The lower yoke of a transformer core is a stack of thin steel sheets. This part binds the stack in the window between two limbs, where no clamp bolt draws it together.

- The yoke's section is stepped. Sheets 225, 210, 190, 165, 135 and 105 mm high reach 35, 53, 70, 84, 97 and 106 mm to each side of its mid-plane.
- Along the yoke, from the core's middle, the room runs from a pad at 285 mm to a support at 372 mm.
- Clamps stand 145 mm from the mid-plane, and a foot lies 15.5 mm under the yoke.
- The yoke's flux induces 14.4 V in any closed turn round it.
- The limbs already stand at both ends of the window when the part is fitted.
- Dry indoor air. Two per transformer, 600 a year.

A closed metal strap would be a shorted turn at 14.4 V, and an open one would need an insulated joint. A binding that is itself an insulator needs none. The limbs also rule out a finished ring, which could not be slid past them. I therefore wind resin-bonded glass tape round the yoke and let it cure there.

Taut tape runs straight from corner to corner of the steps. The inside is therefore a polygon that bears on all 24 corners of the stack and bridges the notches between them. That holds every packet, the narrow outer ones included, and no filler pieces are needed.

The band is 50 mm wide, which fits the 87 mm between pad and support. It is 1.5 mm thick, so nearly all the space to the clamps and the foot stays open: 37.5 mm at each side and about 14 mm below.

The part in build123d (millimetres):

```python
"""Lower yoke band."""

from functools import cache
from build123d import *

STEPS = ((225, 35), (210, 53), (190, 70), (165, 84), (135, 97), (105, 106))  # strip width, half stack
BAND_W = 50
YOKE_BAND_T = 1.5


def skin(inner, t, height):
    """A wound layer of t round an outline."""
    with BuildPart() as layer:
        with BuildSketch():
            add(inner)
            offset(amount=t)
            add(inner, mode=Mode.SUBTRACT)
        extrude(amount=height)
    return layer.part


@cache
def make_lower_yoke_band():
    """Binds the lower yoke in a window. x runs across the yoke from its mid-plane, y up from its middle,
    and z along it from the band's inner end, which lies 320 from the core's middle"""
    side = [(half, -width / 2) for width, half in STEPS] + [(half, width / 2) for width, half in STEPS[::-1]]
    with BuildSketch() as girth:
        Polygon(*side, *[(-x, y) for x, y in side[::-1]], align=None)
    return skin(girth.sketch, YOKE_BAND_T, BAND_W)


result = make_lower_yoke_band()
```
